This link joins a robot's shoulder to its elbow. Origin: shoulder axis, on the reducers' common face; x forward, z toward the elbow, y away from the reducers. Angles run from x toward z.

- Shoulder reducer: 350 mm pilot, twelve M16 on 290 mm, 12 mm dowel at x 145.
- Elbow reducer at z 1,125: 290 mm pilot, twelve M16 on 240 mm, dowel at x 120.
- Balancer fork at x −265, y 115: 44 mm gap, 30 mm pin, 23 kN.
- Stop buffers with M10 studs, 60 kN. Shoulder: y −6 to −49, radius 273, faces at −91° and −100°. Elbow: y −12 to −46, radius 231, faces at −104° and 176°.
- A 40 mm cable bundle enters through both reducers and runs between them; fitters must reach it and all screws.
- Inside the hubs: a cable bracket in each, on two M6 screws at x ±8, z 105 and z 1,020; an M8 earth terminal at x 112, z 0.
- On the hubs' rims, at y 12: a 4 mm mastering pin at −45° on the shoulder and at 135° on the elbow; an M12 lifting eye on top of the elbow hub.
- 9,200 Nm of bending at the shoulder.
- 100 a year.

Cables inside and bending outside both call for a closed box. I cast it in ductile iron round one core, which suits 100 a year and lets ribs, hubs and balancer ear grow from one piece.

The beam tapers from 310 to 284 mm wide and is 172 mm deep, with walls of about 10 mm. Bending gives roughly 12 MPa at the shoulder, so stiffness, not strength, sets the size.

Each hub has a flange against its reducer, 30 mm thick there and 36 mm at the rim round the pilot. Opposite it are openings of 330 and 280 mm, through which a fitter reaches the M16 screws and the cable clips. Sheet covers close them.

The ear is 42 mm thick, so the fork has 1 mm each side. The pin bears 23,000 / (30 × 42) = 18 MPa. The stop ribs spread at their feet, to lead 60 kN into the hubs.

Both reducer seats are machined in one clamping direction, which keeps the axes parallel.

The model, in CadQuery:

```python
"""Lower arm. The origin is on the shoulder axis, 130 mm short of the reducers' common face: y here is 130 more than y measured from that face."""

import math
import cadquery as cq

ARM_LENGTH = 1125
RANGE = {1: (-170, 170), 2: (-60, 85), 3: (-125, 75), 4: (-350, 350), 5: (-120, 120), 6: (-350, 350)}
DRAFT = 1.2
STOCK = 4  # on cast faces that are machined
EDGE = 0.5  # lead-in chamfer
PRESS = 0.02
G6 = 0.01  # off the seat of an inner ring that slips on
PITCH = {3: 0.5, 4: 0.7, 5: 0.8, 6: 1, 8: 1.25, 10: 1.5, 12: 1.75, 16: 2, 20: 2.5}
CLEARANCE = {3: 3.4, 4: 4.5, 5: 5.5, 6: 6.6, 8: 9, 10: 11, 12: 13.5, 16: 17.5, 20: 22}
COUNTERBORE = {5: 10, 6: 11, 8: 14, 10: 18, 12: 20, 16: 26}
CLAMP_HOLE = 9  # takes the fixture's screws
HUB_DOWEL = (12, 30)
SLOT_PLAY, SLOT_TRAVEL = 0.03, 1  # of a dowel that only clocks: across its slot, and each way along it
ZERO_HOLE = (4, 8)  # a pair at each joint: the mastering gauge's two pins enter when the axis stands at 0


def polar(radius, angle):
    return radius * math.cos(math.radians(angle)), radius * math.sin(math.radians(angle))


def ring(diameter, count, start=0):
    """Evenly spaced places on a circle."""
    return [polar(diameter / 2, start + 360 * k / count) for k in range(count)]


EARTH_THREAD = 8
EARTH_ON_ARM = (112, 0)
EARTH_SPOT = 1.5
BUFFER_SIZES, BUFFER_STUD = {"Shoulder": (50, 15, 10), "Elbow": (40, 15, 10)}, 12  # diameter, length and thread
OVERRUN = 1  # degrees from the controller's limit to the buffers of axes 2 and 3
LARGE = dict(output=350, output_screws=ring(290, 12, 15), dowel=(145, 0))
SMALL = dict(output=290, output_screws=ring(240, 12, 15), dowel=(120, 0))
OUTPUT_FACE = -60
OUTPUT_RECESS, OUTPUT_HEADS, RELIEF_D, RELIEF_DEPTH, TUBE_WAY_D = 6, 27, 196, 10, 150
HUB_CLAMP_HOLES = ring(174, 4, 45)
DRUM_LEFT = 70
BALANCER_Y = 245
SHOULDER_STOP = dict(name="Shoulder", inner=248, outer=298, thick=48, lap=(81, 124))
ELBOW_STOP = dict(name="Elbow", inner=214, outer=249, thick=54, lap=(84, 118))
SHOULDER_LUG = dict(angle=-17, thick=52)
STOP_FLARE = 8
RIB_BEVEL = (20, 9)
ELBOW_LUG_ANGLE = 46
ZERO_ANGLE = {1: 90, 2: -45, 3: 135, 4: -90, 5: 234, 6: -90}
LIFTING_THREAD = 12  # on top of the lower arm and the elbow
BRACKET_SCREWS = [(0, -8), (0, 8)]
BRACKET_THREAD = 11
HUB_BRACKET_R = 105
ARM_INSIDE = DRUM_LEFT - OUTPUT_FACE - OUTPUT_RECESS
ARM_OUTSIDE, ARM_WALL, ARM_FLANGE, HUB_RIM = 312, 10, 36, 18
BEAM_RIGHT, BEAM_LEFT, BEAM_FOOT, BEAM_HEAD = 128, 300, 310, 284
HUBS = [dict(up=0, d=446, opening=330, size=LARGE), dict(up=ARM_LENGTH, d=356, opening=280, size=SMALL)]
COVER_LAP = 28
COVER_SCREW_COUNT = 6
CRANK_RADIUS, CRANK_EAR_D, CRANK_EAR_WIDTH = 265, 76, 42
PIN_D = 30
PIN_SEAT_D = PIN_D - G6 - PRESS  # the pin is ground to 29.99 to slip through the bearings in the balancer's fork, and is tight in the ear only
ELBOW_BOTTOM = -100


def facing(axis, at):
    """A plane square to a link's axis whose Z points along it: "+Y" has (x, -z) in it, "-Y" (x, z)."""
    return cq.Plane(at, (1, 0, 0), {"+Y": (0, 1, 0), "-Y": (0, -1, 0)}[axis])


def spun(plane, *steps, at=((0, 0),)):
    """Round pieces about the plane's Z, from their steps: diameter, start, end and, on a cone, the diameter at the end."""
    points = [(0, steps[0][1])]
    for d, z0, z1, *end in steps:
        points += [(d / 2, z0), ((end[0] if end else d) / 2, z1)]
    points.append((0, steps[-1][2]))
    points = [p for p, before in zip(points, [None, *points]) if p != before]
    piece = cq.Workplane("XZ").polyline(points).close().revolve(360, (0, 0, 0), (0, 1, 0)).val()
    return cq.Workplane(plane).pushPoints(at).eachpoint(lambda loc: piece.moved(loc), True)


def tapped(plane, thread, depth, at=((0, 0),)):
    """Blind threads, drilled three pitches deeper."""
    core, end = thread - PITCH[thread], depth + 3 * PITCH[thread]
    return spun(plane, (0, -end - 0.18 * core, -end, core), (core, -end, -depth), (thread, -depth, 1), at=at)


def zero_hole(plane):
    d, depth = ZERO_HOLE
    return spun(plane, (0, -depth - 0.3 * d, -depth, d), (d, -depth, 1))


def dowel_slot(plane, spot, d, depth):
    """For a dowel that only clocks. It points toward the pilot, so the distance between the two may scatter."""
    width = d + SLOT_PLAY
    return cq.Workplane(plane).center(*spot).slot2D(width + 2 * SLOT_TRAVEL, width).extrude(-depth)


def shape(points, radius):
    """A polygon with all its corners rounded."""
    return cq.Sketch().polygon([*points, points[0]]).vertices().fillet(radius).reset()


def disc(d, at=(0, 0)):
    return cq.Sketch().push([at]).circle(d / 2).reset()


def belt(a, da, b, db):
    """The outline round two circles."""
    way = math.degrees(math.atan2(b[1] - a[1], b[0] - a[0]))
    side = math.degrees(math.acos((da - db) / 2 / math.dist(a, b)))

    def on(centre, d, angle):
        x, y = polar(d / 2, way + angle)
        return cq.Vector(centre[0] + x, centre[1] + y)

    return (
        cq.Sketch()
        .arc(on(a, da, side), on(a, da, 180), on(a, da, -side))
        .segment(on(a, da, -side), on(b, db, -side))
        .arc(on(b, db, -side), on(b, db, 0), on(b, db, side))
        .segment(on(b, db, side), on(a, da, side))
        .assemble()
        .reset()
    )


def tapering(outline, height, edge=0):
    """A cast body that stands on the outline at the parting, with draft and a rounded top edge."""
    body = cq.Workplane("XZ", origin=(0, BALANCER_Y, 0)).placeSketch(outline).extrude(height, taper=DRAFT)
    return body.faces("<Y").edges().fillet(edge) if edge else body


def drafted(outline, right, left, edges=(0, 0)):
    """A cast body across a link from an outline (x, z), with draft both ways from the parting."""
    other = tapering(outline, left - BALANCER_Y, edges[1]).mirror("XZ", (0, BALANCER_Y, 0))
    return tapering(outline, BALANCER_Y - right, edges[0]).union(other)


def cored(outline, right, left, edge=6):
    """A stretch of a core, with rounded edges for the casting's fillets."""
    body = cq.Workplane("XZ", origin=(0, left, 0)).placeSketch(outline).extrude(left - right)
    return body.faces("|Y").edges().fillet(edge)


def stop_face(stop, centre, angle, sense):
    """A plane on the radial face of a rib or lug about a joint's axis, where the buffer meets it; it looks the way the angle rises if sense is 1."""
    x, z = polar((stop["inner"] + stop["outer"]) / 2, angle)
    ahead = polar(sense, angle + 90)
    return cq.Plane((centre[0] + x, sum(stop["lap"]) / 2, centre[1] + z), (0, 1, 0), (ahead[0], 0, ahead[1]))


def stop_gap(stop):
    """The angle that a buffer and the overrun take up."""
    return OVERRUN + math.degrees(math.atan(2 * BUFFER_SIZES[stop["name"]][1] / (stop["inner"] + stop["outer"])))


def sector(centre, inner, outer, first, last, flare=(0, 0)):
    """Between two angles; its inner end spreads past each by `flare` degrees."""
    corners = polar(inner, first - flare[0]), polar(outer, first), polar(outer, last), polar(inner, last + flare[1])
    return shape([(centre[0] + x, centre[1] + z) for x, z in corners], 3)


def stop_span(stop):
    return math.degrees(stop["thick"] / stop["outer"])


SHOULDER_LUG_FROM = SHOULDER_LUG["angle"] - stop_span(SHOULDER_STOP | SHOULDER_LUG)
SHOULDER_RIB_TO = SHOULDER_LUG_FROM + RANGE[2][0] - stop_gap(SHOULDER_STOP)
SHOULDER_RIB_FROM = SHOULDER_RIB_TO - stop_span(SHOULDER_STOP)
for hub in HUBS:
    hub["output"] = facing("-Y", (0, ARM_INSIDE + OUTPUT_RECESS, hub["up"]))
    hub["cover"] = facing("+Y", (0, ARM_OUTSIDE, hub["up"]))
    hub["screws"] = ring(hub["opening"] + COVER_LAP, COVER_SCREW_COUNT)
ARM_EARTH = facing("+Y", (EARTH_ON_ARM[0], ARM_INSIDE + ARM_FLANGE - EARTH_SPOT, EARTH_ON_ARM[1]))
ARM_BRACKETS = [cq.Plane((0, ARM_INSIDE + ARM_FLANGE, hub["up"] + side * HUB_BRACKET_R), (0, 0, side), (0, 1, 0)) for hub, side in zip(HUBS, (1, -1))]
ELBOW_RIB_ANGLE = math.degrees(math.asin((ELBOW_BOTTOM - 2) / ELBOW_STOP["outer"]))
ELBOW_RIB_FACES = (ELBOW_RIB_ANGLE - RANGE[3][1] - stop_gap(ELBOW_STOP), ELBOW_LUG_ANGLE - RANGE[3][0] + stop_gap(ELBOW_STOP))
ARM_RIBS = [(SHOULDER_STOP, HUBS[0], SHOULDER_RIB_FROM, SHOULDER_RIB_TO), (ELBOW_STOP, HUBS[1], ELBOW_RIB_FACES[0] - stop_span(ELBOW_STOP), ELBOW_RIB_FACES[0]),
            (ELBOW_STOP, HUBS[1], ELBOW_RIB_FACES[1], ELBOW_RIB_FACES[1] + stop_span(ELBOW_STOP))]
ARM_BUFFERS = {stop["name"]: [stop_face(stop, (0, hub["up"]), angle, sense) for angle, sense in faces] for stop, hub, faces in
               ((SHOULDER_STOP, HUBS[0], zip((SHOULDER_RIB_FROM, SHOULDER_RIB_TO), (-1, 1))), (ELBOW_STOP, HUBS[1], zip(ELBOW_RIB_FACES, (1, -1))))}
HUB_RIM_Y = ARM_INSIDE + ARM_FLANGE / 2


def hub_rim(hub, angle):
    """A plane on a hub's rim, over its flange."""
    x, z = polar(hub["d"] / 2 - (BALANCER_Y - HUB_RIM_Y) * math.tan(math.radians(DRAFT)), angle)
    return cq.Plane((x, HUB_RIM_Y, hub["up"] + z), (0, -1, 0), (x, 0, z))


def rib_foot(stop, hub, first, last):
    """What ties a rib to its hub."""
    return sector((0, hub["up"]), hub["d"] / 2 - 8, stop["outer"] - 2, first, last, (STOP_FLARE, STOP_FLARE))


def beam(less=0):
    return shape([(less - BEAM_FOOT / 2, 0), (BEAM_FOOT / 2 - less, 0), (BEAM_HEAD / 2 - less, ARM_LENGTH), (less - BEAM_HEAD / 2, ARM_LENGTH)], 20)


def arm_skin():
    ear = belt((-CRANK_RADIUS + 50, 0), CRANK_EAR_D + 16, (-CRANK_RADIUS, 0), CRANK_EAR_D)
    skin = drafted(beam(), BEAM_RIGHT, BEAM_LEFT, (9, 9))
    for hub in HUBS:
        skin = skin.union(drafted(disc(hub["d"], (0, hub["up"])), ARM_INSIDE - STOCK, ARM_OUTSIDE + STOCK, (0, 12)))
    skin = skin.union(drafted(ear, BALANCER_Y - CRANK_EAR_WIDTH / 2, BALANCER_Y + CRANK_EAR_WIDTH / 2, (2, 2)))
    for stop, hub, first, last in ARM_RIBS:
        draft = (BALANCER_Y - sum(stop["lap"]) / 2) * math.tan(math.radians(DRAFT))
        more = math.degrees(2 * draft / (stop["inner"] + stop["outer"]))
        rib = sector((0, hub["up"]), stop["inner"] - draft, stop["outer"] + draft, first - more, last + more)
        skin = skin.union(drafted(rib, stop["lap"][0], BALANCER_Y + 4))
        skin = skin.union(drafted(rib_foot(stop, hub, first - more + 0.4, last + more - 0.4), BEAM_RIGHT + 1, BALANCER_Y + 3))
    tip, right = SHOULDER_STOP["outer"] + 2, SHOULDER_STOP["lap"][0]
    bevel = (
        cq.Workplane("XY")
        .polyline([(tip - RIB_BEVEL[0], right), (tip, right), (tip, right + RIB_BEVEL[1])])
        .close()
        .revolve(360, (0, 0, 0), (0, 1, 0))
    )
    return skin.cut(bevel)


def arm_room():
    flange, inner = ARM_INSIDE + ARM_FLANGE, beam(ARM_WALL + 2)
    for hub in HUBS:
        inner = inner.push([(0, hub["up"])]).circle(hub["d"] / 2 - 4, mode="s")
    inner = inner.reset().vertices().fillet(12).reset()
    room = cored(inner, BEAM_RIGHT + ARM_WALL, BEAM_LEFT - ARM_WALL)
    room = room.union(cored(beam(ARM_WALL + 12), flange + 10, BEAM_LEFT - ARM_WALL - 4))
    room = room.cut(cored(rib_foot(*ARM_RIBS[1]), BEAM_RIGHT, flange + 9, 2))  # this rib stands on the beam, and has its foot inside
    for hub in HUBS:
        room = room.union(cored(disc(hub["d"] - 2 * ARM_WALL - 8, (0, hub["up"])), flange, ARM_OUTSIDE - HUB_RIM, 10))
        room = room.union(spun(hub["cover"], (hub["opening"], -HUB_RIM - 4, STOCK)))
        room = room.union(spun(hub["output"], (TUBE_WAY_D, -40, -RELIEF_DEPTH), (RELIEF_D - 4, -RELIEF_DEPTH, -RELIEF_DEPTH + 2, RELIEF_D),
                               (RELIEF_D, -RELIEF_DEPTH + 2, OUTPUT_RECESS + STOCK)))
    return room


def output_seat(body, plane, size, face_d):
    """Where a link takes a reducer's output; the plane lies on the output's face and points at the reducer."""
    d = size["output"]
    body = body.cut(spun(plane, (d, 0, OUTPUT_RECESS - EDGE), (d, OUTPUT_RECESS - EDGE, OUTPUT_RECESS, d + 2 * EDGE),
                         (face_d + 8, OUTPUT_RECESS, OUTPUT_RECESS + 2 * STOCK)))
    body = body.cut(spun(plane, (COUNTERBORE[16], -OUTPUT_HEADS - 5, -OUTPUT_HEADS), (CLEARANCE[16], -OUTPUT_HEADS, OUTPUT_RECESS),
                         at=size["output_screws"]))
    body = body.cut(spun(plane, (CLAMP_HOLE, -40, 0), at=HUB_CLAMP_HOLES))
    return body.cut(dowel_slot(plane, size["dowel"], HUB_DOWEL[0], HUB_DOWEL[1] / 2 + 2))


arm = arm_skin().cut(arm_room())
for hub in HUBS:
    arm = output_seat(arm, hub["output"], hub["size"], hub["d"])
    arm = arm.cut(spun(hub["cover"], (hub["d"] + 8, 0, 2 * STOCK)))
    arm = arm.cut(spun(hub["cover"], (6, -HUB_RIM - 1, 0), at=hub["screws"]))

# a spot face that stays bare, and its thread
arm = arm.cut(spun(ARM_EARTH, (COUNTERBORE[16], 0, EARTH_SPOT)))
arm = arm.cut(tapped(ARM_EARTH, EARTH_THREAD, 18))

for name, planes in ARM_BUFFERS.items():
    for plane in planes:
        arm = arm.cut(tapped(plane, BUFFER_SIZES[name][2], BUFFER_STUD + 2))
for plane in ARM_BRACKETS:
    arm = arm.cut(tapped(plane, 6, BRACKET_THREAD, at=BRACKET_SCREWS))
for number, hub in zip((2, 3), HUBS):
    arm = arm.cut(zero_hole(hub_rim(hub, ZERO_ANGLE[number])))
arm = arm.cut(tapped(hub_rim(HUBS[1], 90), LIFTING_THREAD, 22))
arm = arm.cut(spun(facing("+Y", (-CRANK_RADIUS, BALANCER_Y, 0)), (PIN_SEAT_D, -CRANK_EAR_WIDTH / 2, CRANK_EAR_WIDTH / 2)))

result = arm
```
